Air must stay in, and cardboard dust out, where a hexagonal rod leaves a small cylinder. One part should do both, and fitters must be able to replace it from the front.

Distances are from the face of the washer that holds the seal, plus toward the air:
- Rod: 10 mm across flats, corner radii 0.8, polished, up to 0.8 m/s.
- Housing: bore 17 H9, with 30 degree lead-ins.
- Guide's face at +5.5.
- Washer, bore 13.7, and retaining ring, bore 13.6, fill 0 to -1.76. The housing's mouth is at -4.
- Pressure 0 to 10 bar, test 15 bar.
- Drag should stay low; the cylinder has to keep its pull.
- Greased once, -10 to 60 °C.

NBR of 80 Shore A suits greased air service at these temperatures. It is compression moulded, parted at the end face so that no flash lies on a sealing edge.

The seal is a cup 5 mm long that opens toward the air. Its lips are 0.8 mm thick at the root. Free, they stand 0.35 mm into the rod and 0.35 mm into the bore on each side, so they seal at low pressure, and air spreads them as it rises.

The 3 mm heel is 17.1 mm outside, a light grip in the bore. Inside, it stays 0.6 mm clear of the rod, so pressure on the heel does not add drag.

A wiper lip runs 2 mm forward through washer and ring and ends 0.24 mm beyond them, where it can push dust away. It tapers from 13.5 to 11.5 mm to clear both bores, and bites 0.4 mm into the rod on each flat.

The part in CadQuery (millimetres):

```python
"""Rod seal. A cup that opens toward the air; below its heel (z = 0) a free wiper lip stands out through the washer. Drawn free."""

import math

import cadquery as cq

SEAL_SEAT_D = 17
ROD_AF, ROD_CORNER = 10, 0.8  # ISO 691 spanner 10
SEAL_L, SEAL_HEEL, SEAL_GRIP, LIP_T, LIP_LEAD = 5, 3, 0.35, 0.8, 0.5
SEAL_RELIEF, SEAL_TIGHT = 0.6, 0.1  # the heel stays clear of the rod under pressure
WIPER_GRIP, WIPER_L, WIPER_ROOT_D, WIPER_TIP_D = 0.4, 2, 13.5, 11.5


def half_section(points):
    """A closed outline in the XZ plane from (diameter, z) points, to be revolved."""
    return cq.Workplane("XZ").polyline([(d / 2, z) for d, z in points]).close()


def rod_section(gap=0):
    """The rod's hexagon with its rounded corners, larger by gap on each side."""
    radius = (ROD_AF / 2 + gap) / math.cos(math.radians(30))
    corners = [(radius * math.cos(math.radians(a)), radius * math.sin(math.radians(a))) for a in range(30, 390, 60)]
    return cq.Sketch().polygon(corners + corners[:1]).vertices().fillet(ROD_CORNER + gap)


def rod_loft(sections):
    """A solid through the rod's sections, from (gap, z) pairs."""
    placed = [rod_section(gap).moved(cq.Location(cq.Vector(0, 0, z))) for gap, z in sections]
    return cq.Workplane("XY").placeSketch(*placed).loft(ruled=True)


heel_d, lip_d = SEAL_SEAT_D + SEAL_TIGHT, SEAL_SEAT_D + 2 * SEAL_GRIP
lip_z = SEAL_L - LIP_LEAD
outside = [(0, -WIPER_L), (WIPER_TIP_D, -WIPER_L), (WIPER_ROOT_D, 0), (heel_d, 0), (heel_d, SEAL_HEEL),
           (lip_d, lip_z), (heel_d, SEAL_L), (0, SEAL_L)]
opening = [(-WIPER_GRIP, -WIPER_L), (SEAL_RELIEF, 0), (SEAL_RELIEF, SEAL_HEEL), (-SEAL_GRIP, lip_z), (0, SEAL_L)]
hollow = (
    half_section([(0, SEAL_HEEL), (heel_d - 2 * LIP_T, SEAL_HEEL), (lip_d - 2 * LIP_T, SEAL_L), (0, SEAL_L)])
    .revolve()
    .cut(rod_loft([(SEAL_RELIEF + LIP_T, SEAL_HEEL), (LIP_T - SEAL_GRIP, SEAL_L)]))
)
seal = half_section(outside).revolve().cut(rod_loft(opening)).cut(hollow)

result = seal
```
